- Centre piece of a robot's wrist. It holds the drive that bends the hand, and itself tilts on the forearm.
- Datum: wrist centre; x toward the fingers, y the bend axis, z the tilt axis.
- Drive: 56 mm across, 45 long, along y, front at y = -25. Its cover plate closes that end with M3 screws at x ±15.5, z ±28.
- Idler pin: 15 mm, reaching in from y = 31 to 23, held by an M4 screw from inside. A bearing's inner ring rests at y = 31.
- Tilt axle: flange 50 mm across on z = 32, pilot 14 mm, M3 screws at x ±15.5, y -13, 0 and 13.
- Link plate on z = -32: M3 at x ±15.5, y ±13; 3 mm pins at x ±15.5, y 0.
- Idler's side: four 2.9 x 9.5 tapping screws at x ±15.5, z ±28, heads sunk below y = 29.5. They repeat the cover plate's screws for looks and hold nothing.
- Yoke round it: cheeks at y ±30, open 21.5 mm round the pin; front wall, x = 32 at its nearest and 30.5 at two screw heads (y -20, z ±12), turning ±25°.
- Peak: 7 N m about each axis.
- 20 yearly.

Four neighbours meet here from four sides, round a drive that nearly fills the space. Printing in PA12 makes the cage in one piece, without access for a cutter from each side.

The body is 40 mm wide and 65 mm high. The drive's 56.6 mm pocket is wider than that, so the case stays bare on both sides. Nylon remains above and below, and is thickest at the corners: 8.3 mm at x = 15.5. The inserts for axle and link plate stand there, in holes 5 mm deep. At 7 N m the axle's screws pull with 7 / 0.031 / 3 = 75 N each.

The rear wall is a disc 60 mm across and 9.2 mm thick. It holds the idler pin and ends in a 17.5 mm shoulder for the bearing. Four counterbored pilot holes lie in the body's corners.

Printed holes are not true enough for the pin and the axle's pilot, so both are bored afterwards. The link plate's 3 mm pin holes are reamed in a jig.

The part in FreeCAD (millimetres):

```python
"""Cage. Holds the bend drive between the tilt axle's flange and the plate with the links' pins."""

import FreeCAD as App
import Part
from FreeCAD import Vector

M4_CLEAR = 4.5
M3_HEAD = 6.2
DOWEL_TIGHT = 2.98
DOWEL_DEEP = 5
M4_SINK = 8.96
PILOT_29 = 2.3
INSERT_D = 4
INSERT_DEPTH = 7.5
SHORT_INSERT = 4
LEAD_IN = 0.4
PLAY = 0.3
SMALL_R, SMALL_LONG = 28, 45
CAGE_HALF, CAGE_END, CAGE_SIDE, CAGE_FRONT, CAGE_ROUND = 20, 29.5, 32.5, -25, 4
LID_SCREWS = [(x, z) for x in (-15.5, 15.5) for z in (-28, 28)]
CORNER_SEAT = CAGE_END - 2.6  # the corner screws recur on the idler's side, with sunk heads
YOKE_IN = 30
BEARING_W = 5
SHOULDER_D = 17.5
PIN_LONG = 13
PIN_HOLE = 15.1
IDLER_BEARING = 31
PIVOT_D = 50
PIVOT_THICK = 2.5
PIVOT_PILOT = 14
PIVOT_SEAT, PIVOT_HOLE = 32, PIVOT_PILOT + 0.1
SEAT_X, SEAT_Y, SEAT_HALF = 15.5, 13, 19  # the inserts on both sides of the cage stand in its thick corners
PIVOT_SCREWS = [(s * SEAT_X, k * SEAT_Y) for s in (1, -1) for k in (-1, 0, 1)]
PIN_PLATE_SCREWS, PIN_PLATE_DOWELS = [p for p in PIVOT_SCREWS if p[1]], [p for p in PIVOT_SCREWS if not p[1]]
Y = Vector(0, 1, 0)
Z = Vector(0, 0, 1)


def block(xs, ys, zs):
    """A block between two values on each axis."""
    return Part.makeBox(xs[1] - xs[0], ys[1] - ys[0], zs[1] - zs[0], Vector(xs[0], ys[0], zs[0]))


def boss(points, way, d, length):
    return [Part.makeCylinder(d / 2, length, Vector(*p), way) for p in points]


def bore(points, way, d, depth, mouth=0.0):
    """Holes from the points along way; mouth is the diameter of a lead-in or countersink."""
    holes = boss(points, way, d, depth)
    if mouth:
        holes += [Part.makeCone(mouth / 2, d / 2, (mouth - d) / 2, Vector(*p), way) for p in points]
    return holes


def screw_way(seats, way, d, head, depth, back):
    """Clearance holes from the heads' seats along way, and their counterbores behind."""
    return bore(seats, way, d, depth) + bore(seats, way * -1, head, back)


def dowel_holes(points, way, d=DOWEL_TIGHT, depth=DOWEL_DEEP):
    return bore(points, way, d, depth, round(d) + 2 * LEAD_IN)


def insert_holes(points, way, depth=INSERT_DEPTH):
    return bore(points, way, INSERT_D, depth, INSERT_D + 0.6)


rear = CAGE_FRONT + SMALL_LONG + PLAY
part = block((-CAGE_HALF, CAGE_HALF), (CAGE_FRONT, CAGE_END), (-CAGE_SIDE, CAGE_SIDE))
part = part.makeFillet(CAGE_ROUND, [e for e in part.Edges if e.BoundBox.YLength > 1])
solids = [block((-CAGE_HALF, CAGE_HALF), (-SEAT_HALF, SEAT_HALF), (-PIVOT_SEAT, PIVOT_SEAT))]  # square corners under both seats
solids += boss([(0, rear, 0)], Y, 2 * YOKE_IN, CAGE_END - rear)
solids += boss([(0, CAGE_END, 0)], Y, SHOULDER_D, IDLER_BEARING - CAGE_END)
for solid in solids:
    part = part.fuse(solid).removeSplitter()

cuts = bore([(0, CAGE_FRONT, 0)], Y, 2 * (SMALL_R + PLAY), rear - CAGE_FRONT, 2 * (SMALL_R + PLAY + LEAD_IN))
cuts += bore([(0, IDLER_BEARING, 0)], Y * -1, PIN_HOLE, PIN_LONG - BEARING_W, PIN_HOLE + 0.6)
cuts += bore([(0, rear, 0)], Y, M4_CLEAR, 5, M4_SINK)
cuts += bore([(0, 0, PIVOT_SEAT)], Z, PIVOT_D + 2 * PLAY, PIVOT_THICK)
cuts += bore([(0, 0, PIVOT_SEAT)], Z * -1, PIVOT_HOLE, 6, PIVOT_HOLE + 0.6)
cuts += insert_holes([(*p, PIVOT_SEAT) for p in PIVOT_SCREWS], Z * -1, SHORT_INSERT + 1)
cuts.append(block((-CAGE_HALF, CAGE_HALF), (-SEAT_HALF - PLAY, SEAT_HALF + PLAY), (-CAGE_SIDE, -PIVOT_SEAT)))
cuts += insert_holes([(*p, -PIVOT_SEAT) for p in PIN_PLATE_SCREWS], Z, SHORT_INSERT + 1)
cuts += dowel_holes([(*p, -PIVOT_SEAT) for p in PIN_PLATE_DOWELS], Z)
cuts += insert_holes([(x, CAGE_FRONT, z) for x, z in LID_SCREWS], Y)
cuts += screw_way([(x, CORNER_SEAT, z) for x, z in LID_SCREWS], Y * -1, PILOT_29, M3_HEAD, 10, CAGE_END - CORNER_SEAT)
for tool in cuts:
    part = part.cut(tool)

result = part.removeSplitter()
Part.show(result)
```
